On a crawler's cleaning head a steel suction pipe must be held up over the middle of the head. Heights count from the top of a foot plate, and y rearward from the head's centre. The foot plate is 48 mm wide and spans y = 48 to 78. The pipe wears a 60 mm collar from y = 47 to 121, its axis 146 mm up. Between them a 14 mm cross rod of the lifting arm, at y = 80 and 66 mm up, swings 10 degrees each way about a pin at y = 80, 13 mm up. A second rod lies at y = 142, 80 mm up. Hoses pull with 50 N in any direction at the pipe. Spray and grit are constant; 40 a year are needed.

The swinging rod decides the shape. It moves 9 mm forward, so its front reaches y = 64. A straight post from foot to collar would stand in its way. The stay therefore leans forward above its foot and passes the rod with its rear edge at y = 61, about 3 mm clear. It then spreads rearward under the collar, with 69 mm of length to weld.

One upright plate of 12 mm 304, cut by laser, does this without bends. A 50 N side pull at 146 mm gives 7.3 Nm, or 13 MPa at the 24 mm wide foot, so even a tug ten times as hard doesn't bend it for good. Beside the rod it is 25 mm wide, and about 20 mm at its narrowest, just above the foot. The corners along the post have 12 mm radii, and the plate is tumbled, since hands reach in here.

The part in build123d (millimetres):

```python
"""Bend stay, drawn lying flat: x is the brief's y, y is the brief's height plus 112, and z runs through the thickness."""

from build123d import *

HEAVY = 8
DECK_TOP = 98
TOP_T = 6
TOP_Z = DECK_TOP + TOP_T
PIPE_Z = 258
PIPE_FRONT = 24
PIPE_RUN = 98
FOOT_Y = 63
STAY_T = 12
COLLAR_D, COLLAR_FRONT, COLLAR_REAR = 60, 47, PIPE_FRONT + PIPE_RUN - 1
PIPE_UNDER = PIPE_Z - COLLAR_D / 2

foot, front, rear = TOP_Z + HEAVY, COLLAR_FRONT + 2, COLLAR_REAR - 3
with BuildPart() as stay:
    with BuildSketch() as outline:
        Polygon((FOOT_Y - 12, foot), (FOOT_Y + 12, foot), (61, 160), (61, 192), (rear, PIPE_UNDER - 6), (rear, PIPE_UNDER), (front, PIPE_UNDER), (front, PIPE_UNDER - 8),
                (36, 204), (36, 150), (FOOT_Y - 12, 125), align=None)
        fillet(outline.vertices().filter_by(lambda v: 120 < v.Y < 210), 12)
    extrude(amount=STAY_T)

result = stay.part
```
